A drone motor's shaft turns in two ball bearings, 12 × 24 × 6 mm, with inner rings 15.8 mm across. From the lower bearing's outer face, the bearings occupy 0 to 6 and 36 to 42 mm, with a sleeve between their inner rings. An M5 screw and a washer 15 mm across clamp the rings from below. The fixed tube round the bearings is 27 mm outside and ends at 42 mm.

The motor's bell, 2 mm thick there, rests at 48 mm. It has a 10 mm hole and four M3 clearance holes on a 23 mm circle. The propeller hub above has a 10 mm recess 2.2 mm deep, and its screws pass through the bell. Thrust reaches about 55 N in either direction at 3,500 rpm, in rain. Strong magnets pull the bell sideways as it is fitted, so a mandrel must be able to guide it. 1,600 a year.

All the working faces are round and share one axis, so the shaft is turned, in 303 stainless because it cuts cleanly and rain reaches it.

The journal has a light press fit in both bearings. It runs from 0.5 to 42 mm: ending half a millimetre short makes the washer bear on the bearing ring and not on the shaft. Above it, a 15 mm shoulder touches only the inner ring. This shoulder is 2 mm high, which lifts the flange clear of the fixed tube.

The flange is 29 mm across and 4 mm thick, with four M3 threads for the propeller's screws. They clamp hub, bell and shaft together. A spigot just under 10 mm passes through the bell and 1.8 mm into the hub, and so centres both.

An 8 mm bore, 36 mm deep from the top, takes the guiding mandrel. It leaves a 2 mm wall in the journal, and the M5 thread lies below it.

The part in FreeCAD (millimetres):

```python
"""Motor shaft. The lower bearing's outer face is at z = 3, and the propeller's end points up."""

import math
import FreeCAD as App
import Part
from FreeCAD import Vector

PAD_T = 3
BELL_TOP = 53
BELL_T = 2
BASE_TOP = 45
MOTOR_BEARING = (12, 24, 6, 15.8)  # 6901: bore, outside, width, inner ring
PROP_SPIGOT, PROP_CIRCLE = 10, 23  # propeller seat: four M3 round a spigot
RETAINER_THREAD = 5
RETAINER_NIP = 0.5


def polar(r, angle):
    return r * math.cos(math.radians(angle)), r * math.sin(math.radians(angle))


def circle_of(d, count=4, first=45):
    return [polar(d / 2, first + 360 * k / count) for k in range(count)]


def turn(outside):
    """Revolves an outer contour (radius, z), closed along the axis."""
    contour = [*outside, (0, outside[-1][1]), (0, outside[0][1]), outside[0]]
    face = Part.Face(Part.makePolygon([Vector(r, 0, z) for r, z in contour]))
    return face.revolve(Vector(0, 0, 0), Vector(0, 0, 1), 360)


def bore(d, depth, top, x=0, y=0):
    return Part.makeCylinder(d / 2, depth, Vector(x, y, top - depth))


SHAFT_R, SHAFT_FOOT, SHAFT_SEAT, SHAFT_FLANGE = MOTOR_BEARING[0] / 2 + 0.003, PAD_T + RETAINER_NIP, BELL_TOP - BELL_T, 4  # the journal is k5
SHAFT_BORE = (8, 36)  # it takes the mandrel that guides the bell on, against its magnets' pull
SHAFT_OUT = [(SHAFT_R - 0.4, SHAFT_FOOT), (SHAFT_R, SHAFT_FOOT + 0.4), (SHAFT_R, BASE_TOP), (7.5, BASE_TOP), (7.5, SHAFT_SEAT - SHAFT_FLANGE), (14.5, SHAFT_SEAT - SHAFT_FLANGE),
             (14.5, SHAFT_SEAT), (PROP_SPIGOT / 2 - 0.02, SHAFT_SEAT), (PROP_SPIGOT / 2 - 0.02, BELL_TOP + 1.4), (PROP_SPIGOT / 2 - 0.4, BELL_TOP + 1.8)]


def make_motor_shaft():
    shaft = turn(SHAFT_OUT)
    top = SHAFT_OUT[-1][1]
    shaft = shaft.cut(bore(*SHAFT_BORE, top))
    shaft = shaft.cut(bore(RETAINER_THREAD, BELL_TOP, top))
    for x, y in circle_of(PROP_CIRCLE):
        shaft = shaft.cut(bore(3, SHAFT_FLANGE, SHAFT_SEAT, x, y))
    return shaft


result = make_motor_shaft()
Part.show(result)
```
